Users look through this cover at a row of breakers on an outdoor power board, and lift it to switch them; it must keep water out to 1 m depth, about 190 N over its area, and 4,000 are needed a year. From the middle of the frame's face, which is 312 × 96 mm, breaker levers reach 9.3 mm out at mid-height as they trip, and a 3 mm wide sponge seal in the frame runs round an outer size of 290 × 66 mm. Three 3 mm hinge pins lie 42 mm above the middle and 4 mm off the face, at -117, 0 and 117 mm, each with 18.8 mm of room between ears, and the cover opens 110° to a stop; three quarter-turn catches with 5 mm stems, 10 × 3 mm wings and 13 mm knobs sit 40 mm below the middle, at -111, 0 and 111 mm.

Seeing the levers and surviving knocks, after years of sun too, calls for clear UV-stabilised polycarbonate, injection moulded with an even 3 mm wall.

A dome of 286 × 64 mm rises 18 mm off the frame's face. Inside, more than 5 mm remains over the levers even as they trip, and the curved top is stiffer under water pressure than a flat pane. Its hollow measures 280 × 58 mm at the face, so the flat brim reaches 1 to 2 mm inside the seal and covers its full width.

The catch holes lie outside the seal, so they need no sealing of their own. Each is a 5.25 mm hole with a slot of 10.8 × 3.25 mm, which passes the wings only when they lie along it.

The three knuckles hold their pins in slots open by turns to the front and the back. Together these close round the pin, yet the mould needs no side cores. A heel on each knuckle meets the frame at 110°. Two tabs stand out 8 mm at the lower edge, past the frame, for the fingers.

CAD program (CadQuery, mm):

```python
"""Short window lid; z runs outward, the hinges are at +y, and the middle of the frame's face lies at z = 14 (FRAME_T)."""

from math import asin, cos, degrees, radians, sin, tan
import cadquery as cq

PLAY = 0.2  # a side, between mouldings
KNUCKLE_R = 3.5
PIN_D = 3
PIN_PLAY = 0.2
FRAME_H = 96
FRAME_T = 14
PANE_T, PANE_IN, PANE_TOP, DOME_H, DOME_IN, DOME_EDGE, DOME_CROWN = 3, 4, 37, 64, 13, 25, 32
PANE_R = 6
TAB_OUT = 8
TAB_FLANK = 55
DOME_R = 8
DOME_BLEND = 4
PANE_HINGE = (42, 18)
PANE_KNUCKLE = 18
PANE_HEEL = 6
PANE_OPEN = 110
CATCH_Y = -40
CATCH_STEM = 5
CATCH_BAR = (10, 3, 3.5)
CATCH_PLAY = (0.25, 0.25)
DECK_T = 3.2

LENGTH = 312
HINGES = (-117, 0, 117)
CATCHES = (-111, 0, 111)
TABS = (-77, 77)
TAB_W = 50


def polar(r, angle):
    return r * cos(radians(angle)), r * sin(radians(angle))


def level(z):
    return cq.Workplane("XY", origin=(0, 0, z))


def pin_room(x, d, way, length):
    """Slot that holds a hinge pin from one side, open upward (way 1) or downward; by turns they close round it."""
    hy, hz = PANE_HINGE
    far = hz + way * (hz - FRAME_T + DECK_T)
    return (
        cq.Workplane("YZ", origin=(x - length / 2, 0, 0))
        .moveTo(hy - d / 2, hz)
        .threePointArc((hy, hz - way * d / 2), (hy + d / 2, hz))
        .lineTo(hy + d / 2 + PLAY, far)
        .lineTo(hy - d / 2 - PLAY, far)
        .close()
        .extrude(length)
    )


def dome_form(inset):
    half = DOME_H / 2 - inset
    edge = DOME_EDGE - inset
    base = (
        cq.Sketch()
        .rect(LENGTH - 2 * (DOME_IN + inset), 2 * half)
        .vertices()
        .fillet(DOME_R - inset)
        .reset()
    )
    crown = (
        cq.Workplane("YZ", origin=(-LENGTH, 0, 0))
        .moveTo(-DOME_H / 2 - 1, edge)
        .threePointArc((0, DOME_CROWN - inset), (DOME_H / 2 + 1, edge))
        .lineTo(DOME_H / 2 + 1, 0)
        .lineTo(-DOME_H / 2 - 1, 0)
        .close()
        .extrude(2 * LENGTH)
    )
    return (
        level(FRAME_T)
        .placeSketch(base)
        .extrude(DOME_CROWN, taper=3)
        .intersect(crown)
        .faces(">Z")
        .edges()
        .fillet(DOME_BLEND - inset)
    )


t, low, (hy, hz) = PANE_T, -FRAME_H / 2 + 1, PANE_HINGE

side = LENGTH / 2 - PANE_IN
run = TAB_OUT / tan(radians(TAB_FLANK))
brim = [(side, PANE_TOP), (-side, PANE_TOP), (-side, low)]
for x in TABS:
    brim += [
        (x - TAB_W / 2, low),
        (x - TAB_W / 2 + run, low - TAB_OUT),
        (x + TAB_W / 2 - run, low - TAB_OUT),
        (x + TAB_W / 2, low),
    ]
brim.append((side, low))

lid = level(FRAME_T).polyline(brim).close().extrude(t).edges("|Z").fillet(PANE_R)
lid = lid.union(dome_form(0)).cut(dome_form(t))

# Knuckles, each with a heel that meets the frame when the lid is open
heel = PANE_OPEN - degrees(asin((hz - FRAME_T) / PANE_HEEL))
third = PANE_KNUCKLE / 3
for x in HINGES:
    start = x - PANE_KNUCKLE / 2
    knuckle = (
        cq.Workplane("YZ", origin=(start, 0, 0))
        .polyline([(DOME_H / 2 - 1, FRAME_T), (PANE_TOP, FRAME_T), (hy, hz - 3), (hy, hz), (DOME_H / 2 - 1, hz - 1)])
        .close()
        .extrude(PANE_KNUCKLE)
    )
    barrel = cq.Workplane("YZ", origin=(start, hy, hz)).circle(KNUCKLE_R).extrude(PANE_KNUCKLE)
    stop = (
        cq.Workplane("YZ", origin=(start, hy, hz))
        .polyline([polar(3, heel - 50), polar(PANE_HEEL, heel), polar(PANE_HEEL - 0.5, heel + 15), polar(3, heel + 60)])
        .close()
        .extrude(PANE_KNUCKLE)
    )
    lid = lid.union(knuckle.union(barrel).union(stop))
    for offset, way in ((-third, -1), (third, -1), (0, 1)):
        lid = lid.cut(pin_room(x + offset, PIN_D + PIN_PLAY, way, third))

# Keyholes
stem_play, wing_play = CATCH_PLAY
locks = [(x, CATCH_Y) for x in CATCHES]
stems = level(FRAME_T).pushPoints(locks).circle((CATCH_STEM + stem_play) / 2).extrude(t)
wings = level(FRAME_T).pushPoints(locks).rect(CATCH_BAR[0] + 4 * PLAY, CATCH_BAR[1] + wing_play).extrude(t)

result = lid.cut(stems).cut(wings)
```
